Each knee support of a standing trainer slides toward the patient on an arm. Datum: the back of the pad bracket, z pointing away from the patient. The bracket is 4 mm thick with a 20.2 mm square window; the arm is fixed in it, and the pad side must stay free. The arm runs in a milled guide, 20.5 mm square and 60 mm long, whose front face touches the bracket when the pads are right back. From there the pads come forward by 100 mm in steps of 20. An 8 mm index pin enters from below, half-way along the guide, and reaches 7 mm in. The arm must not pull out of the guide, and the pads must not turn. The knee pushes along the arm with 550 N. Indoor use. 600 a year, two per trainer.

A square arm in a square guide keeps the pads upright without a key. I take 20 x 20 x 2 mm tube in S235, sawn and drilled, with 0.5 mm of play for coating and sliding. It must be ordered as precision tube, at most 20.2 mm across: common structural tube may be 0.5 mm over size, and would jam in the guide.

Six holes of 8.2 mm, from 30.5 to 130.5 mm behind the bracket, meet the index pin at the six settings. The pin bears on the lower wall only: 550 N / (8 × 2 mm²) = 34 MPa. The holes go through both walls.

A 6 mm cross hole at 164 mm takes a stop pin. Its edge strikes the back of the guide 101 mm from where the bracket touches the front, so all 60 mm of the guide still hold the arm when it is right out. The tube ends 9 mm beyond the pin's centre.

The first setting leaves 0.5 mm between bracket and guide, and the sixth 0.5 mm between guide and stop pin. The index pin has only 0.1 mm each way in its hole. With holes at 30 to 130 mm and the stop at 163 mm, the arm would strike exactly at both end settings: a hole drilled 0.2 mm out would keep the pin from entering, and at the sixth the knee would then push the pads back.

At the front it enters the bracket's window by 2 mm, half the thickness. The weld then lies in the recess and leaves the face flat for the pad.

The model, in FreeCAD:

```python
"""Knee arm. Origin on the back of the bracket. The tube stands half-way through it, and is welded from the pad's side."""

import FreeCAD as App
import Part
from FreeCAD import Vector

RAIL_WALL = 2
TUBE_R = 4  # outside corner of the tube
INDEX_PIN = 8
INDEX_HOLE = INDEX_PIN + 0.2
FORK_PIN_D = 6
BRACKET_T = 4
BLOCK_GUIDE = 60
KNEE_ARM_W = 20
KNEE_ARM_L = 175
KNEE_DEPTH = 100
KNEE_DEPTH_PITCH = 20
KNEE_SPARE = 0.5  # from each end setting to its stop, so that the index pin can enter
KNEE_STOP = BLOCK_GUIDE + KNEE_DEPTH + 2 * KNEE_SPARE + FORK_PIN_D / 2
X = Vector(1, 0, 0)
Y = Vector(0, 1, 0)


def drill(shape, d, depth, way, *points):
    """Holes that go in against way from each point."""
    return shape.cut([Part.makeCylinder(d / 2, depth, point, -way) for point in points])


def rounded_bar(w, h, r, length, z):
    bar = Part.makeBox(w, h, length, Vector(-w / 2, -h / 2, z))
    return bar.makeFillet(r, [e for e in bar.Edges if e.BoundBox.ZLength > length / 2])


def box_tube(w, h, wall, length, z):
    outside = rounded_bar(w, h, TUBE_R, length, z)
    inside = rounded_bar(w - 2 * wall, h - 2 * wall, TUBE_R - wall, length, z)
    return outside.cut(inside)


arm = box_tube(KNEE_ARM_W, KNEE_ARM_W, RAIL_WALL, KNEE_ARM_L, -BRACKET_T / 2)
arm = drill(arm, INDEX_HOLE, KNEE_ARM_W, Y, *[Vector(0, KNEE_ARM_W / 2, BLOCK_GUIDE / 2 + KNEE_SPARE + depth) for depth in range(0, KNEE_DEPTH + 1, KNEE_DEPTH_PITCH)])
arm = drill(arm, FORK_PIN_D, KNEE_ARM_W, X, Vector(KNEE_ARM_W / 2, 0, KNEE_STOP))

result = arm
Part.show(result)
```
